This panel closes two diagonally opposite corners of an underwater vehicle's flooded fairing, around a thruster pivot. The datum is the pivot's axis on the mounting plate's outer face; coordinates are (toward the vehicle's side, out, up) in mm.

- M3 threads in the plate: (±36, 0, 0).
- M4 heads, 7.6 across and 2.2 high: (±49, 0, 46), (±49, 0, −34) and (±17, 0, ±17).
- A 40 mm hub must pass through at assembly.
- Seen from outside, the vehicle's end lies to the right.
- The top cover's facets meet at (−68, 0, 88), (65, 0, 88), (−123, −31, 125) and (−147, 4, 29). The belly cover's meet at (−63, 2, −75), (67, 2, −75), (−122, −30, −94) and (−151, 5, −12).
- The joints to both covers must open by hand.
- The side wall turns away by 45° at 58, with M4 heads at (76, −18, 66) and (76, −18, −54).
- Loads: water drag and light knocks.
- Two a year.

At two a year a forming tool can't pay, so I cut the panel from 1 mm ABS by laser and fold it hot. All its faces are flat.

The main face is held by two M3 screws. Its 58 mm hole passes over the 40 mm hub with 9 mm to spare all round. It can't be much smaller, since the four M4 heads round the pivot reach 27.8 mm from the axis, which leaves 1.2 mm. Four 15 × 18 mm windows clear the outer M4 heads. A wing folds back by 45° along the vehicle's side, with two windows for the heads there. A cheek with a small tab runs toward the end of the vehicle.

Four flaps lie parallel to the cover facets, 4 mm beneath the sheet. That gap takes hook-and-loop pads, so these joints peel open without tools. Folds stop 3 mm short of the corners where they meet, which keeps the sheet from bunching there.

A 1.5 mm slit runs from the hole up through the top flap, and there is one more small window low on the face.

CAD program (build123d, mm):

```python
"""Slit corner panel, in the vehicle's coordinates: x and y from its middle, z up, the bow toward -y.
It is drawn at the bow port corner and mirrored to starboard at the end. There the brief's datum lies at
(-224.15, -224.15, 96); out is along (-1, -1, 0), and toward the vehicle's side along (-1, 1, 0)."""

import math
from build123d import *

SKIN = 1  # fairing sheet
SHEET = 2.28  # bent aluminium
CLEAR = {2.5: 2.7, 3: 3.4, 4: 4.5, 5: 5.5, 6: 6.6, 10: 10.2}
PROFILE = 20
FRAME_Z, UPRIGHT_L = 3.2, 217
MID_Z = 102  # middle of the corner panels
RAIL_X = 252.5
RAIL_RISE = 60
RAIL_OUT = RAIL_X + PROFILE / 2
PANEL_U = 318
TILT_Z = 96
BOLT_RISE = 40
SIDE_BOLT_Y = 158
PANEL_SCREW_V = 36
TOP_Z, BELLY_Z = FRAME_Z + UPRIGHT_L + SKIN, FRAME_Z - SKIN
TOP = dict(peak=(115, -289, TOP_Z), cheek=(176, -272, 184), side=(270, -178, 184), tip=(123, -331, 125))
BELLY = dict(peak=(117, -289, BELLY_Z), cheek=(181, -270, 21), side=(273, -178, 21), tip=(121, -334, 84))
FOLD_R = 1
RELIEF = 3
CREASE_V, CREASE_Z = -62, (33, 171)
NOSE_TAB_X, NOSE_TAB_Y, NOSE_TAB_Z = (103, 124), -328, (89, 109)
WING_Y = 130
FLAP, FLAP_END = 20, 9
PAD = (32, 16)
PAD_T = 4
WINDOW, WINDOW_V, LOW_WINDOW, LOW_WINDOW_Z = (15, 18), (-50, 47), (15, 13), 40
PANEL_HOLE = 58
PANEL_SLOT = {1: 30, -1: 1.5}  # width of the slit by hand; this panel's hand is -1
SIDES = (1, -1)


def folded(facets, thick, radius, relief=0):
    """Folded sheet from the corners of its facets on the outer face, the first one anticlockwise.
    Facets that share a side are joined by a bend, which ends relief short of the corners."""
    sides = lambda ring: list(zip(ring, ring[1:] + ring[:1]))
    rings = []
    for ring in facets:
        rings.append(ring[::-1] if any(s in sides(other) for other in rings for s in sides(ring)) else ring)
    normals = [sum((Vector(p).cross(Vector(q)) for p, q in sides(ring)), Vector()).normalized() for ring in rings]
    owner = {s: k for k, ring in enumerate(rings) for s in sides(ring)}
    with BuildPart() as sheet:
        for k, (ring, out) in enumerate(zip(rings, normals)):
            outline = []
            for before, (p, q) in zip(ring[-1:] + ring, sides(ring)):
                if (q, p) not in owner:
                    outline += [] if (p, before) in owner else [Vector(p)]
                    continue
                beyond, along = normals[owner[q, p]], (Vector(q) - Vector(p)).normalized()
                inward, angle = out.cross(along), out.get_angle(beyond)
                reach = radius + thick if beyond.dot(inward) < 0 else -radius
                setback = inward * abs(reach) * math.tan(math.radians(angle / 2))
                a, b = Vector(p) + along * relief + setback, Vector(q) - along * relief + setback
                outline += [a, b]
                if owner[q, p] > k:
                    revolve(Face(Wire.make_polygon([a, b, b - out * thick, a - out * thick])), Axis(a - out * reach, out.cross(beyond)), angle)
            extrude(Face(Wire.make_polygon(outline)), thick, dir=-out)
    return sheet.part


def on_corner(u, v):
    """The x and y of a point at the bow port corner."""
    return (u + v) / math.sqrt(2), (v - u) / math.sqrt(2)


def height(plane, x, y):
    n, o = plane.z_dir, plane.origin
    return o.Z - (n.X * (x - o.X) + n.Y * (y - o.Y)) / n.Z


def between(a, b, share):
    return tuple(p + (q - p) * share for p, q in zip(a, b))


def facet_plane(cover, *names):
    """The outer plane of a cover's facet at the bow port corner."""
    a, b, c = (Vector(cover[name]) for name in names)
    normal = (b - a).cross(c - a)
    return Plane(origin=a, z_dir=normal if normal.dot(a - Vector(0, 0, MID_Z)) > 0 else -normal)


WING_X = RAIL_OUT + SHEET + SKIN
WING_V = WING_X * math.sqrt(2) - PANEL_U
CREASE, NOSE_TAB = on_corner(PANEL_U, CREASE_V), (NOSE_TAB_X[1], NOSE_TAB_Y)


def flap(cover, facet, a, b):
    """A corner panel's flap from a to b in plan, one pad under a cover's facet: the ends of its fold, and the ways along it, across it and out."""
    plane = facet_plane(cover, "peak", "cheek", facet).offset(-SKIN - PAD_T)
    start, end = ((*p, height(plane, *p)) for p in (a, b))
    along = (Vector(end) - Vector(start)).normalized()
    across = plane.z_dir.cross(along)
    return start, end, along, across if across.dot(plane.origin - Vector(start)) > 0 else -across, plane.z_dir


FACE_FLAPS = [flap(cover, "side", on_corner(PANEL_U, CREASE_V + 1), on_corner(PANEL_U, WING_V - 1)) for cover in (TOP, BELLY)]
CHEEK_FLAPS = [flap(cover, "tip", between(CREASE, NOSE_TAB, 0.08), between(CREASE, NOSE_TAB, 0.85)) for cover in (TOP, BELLY)]


def panel_face(hand):
    """The outside of a corner panel at the bow, with y up."""
    x, y = on_corner(PANEL_U, 0)
    return Plane(origin=(hand * x, y, 0), x_dir=(1, hand, 0), z_dir=(hand, -1, 0))


hand = -1

crease, wing = ([(*p, z) for z in CREASE_Z] for p in (CREASE, on_corner(PANEL_U, WING_V)))
tab = [(*NOSE_TAB, z) for z in (NOSE_TAB_Z[0] - RELIEF, NOSE_TAB_Z[1] + RELIEF)]
(top, bottom), (upper, lower) = FACE_FLAPS, CHEEK_FLAPS
facets = [
    [*wing, top[1], top[0], *crease[::-1], bottom[0], bottom[1]],
    [*wing, (WING_X, -WING_Y, CREASE_Z[1]), (WING_X, -WING_Y, CREASE_Z[0])],
    [*crease, upper[0], upper[1], *tab[::-1], lower[1], lower[0]],
    [*tab, *[(NOSE_TAB_X[0], NOSE_TAB_Y, z) for z in NOSE_TAB_Z[::-1]]],
]
for start, end, along, across, _ in FACE_FLAPS:
    shape = [(Vector(end) - along * RELIEF, FLAP_END), (Vector(start) + along * (PAD[0] + 12), FLAP), (Vector(start) + along * RELIEF, FLAP)]
    facets.append([start, end, *[tuple(p + across * width) for p, width in shape]])
for start, end, along, across, _ in CHEEK_FLAPS:
    facets.append([start, end, tuple(Vector(end) - along * 16 + across * FLAP), tuple(Vector(start) + along * 10 + across * FLAP)])
face = panel_face(1)
with BuildPart() as panel:
    add(folded(facets, SKIN, FOLD_R, RELIEF))
    with BuildSketch(face):
        with Locations((0, TILT_Z)):
            Circle(PANEL_HOLE / 2)
            with GridLocations(2 * PANEL_SCREW_V, 0, 2, 1):
                Circle(CLEAR[3] / 2)
            Rectangle(PANEL_SLOT[hand], TOP_Z, align=(Align.CENTER, Align.MIN))
        with Locations(*[(v, MID_Z + s * BOLT_RISE) for v in WINDOW_V for s in SIDES]):
            Rectangle(*WINDOW)
        with Locations((WINDOW_V[0], LOW_WINDOW_Z)):
            Rectangle(*LOW_WINDOW)
    extrude(amount=-SKIN, mode=Mode.SUBTRACT)
    with Locations(face.location * Pos(0, top[0][2], 0)):
        Box(PANEL_SLOT[hand], 3 * FLAP, 3 * FLAP, mode=Mode.SUBTRACT)
    with BuildSketch(Plane.YZ.offset(WING_X)):  # room for the side bracket's screws
        with Locations(*[(-SIDE_BOLT_Y, MID_Z + s * (RAIL_RISE - 2)) for s in SIDES]):
            Rectangle(*WINDOW[::-1])
    extrude(amount=-SKIN, mode=Mode.SUBTRACT)
    if hand < 0:
        mirror(about=Plane.YZ, mode=Mode.REPLACE)

result = panel.part
```
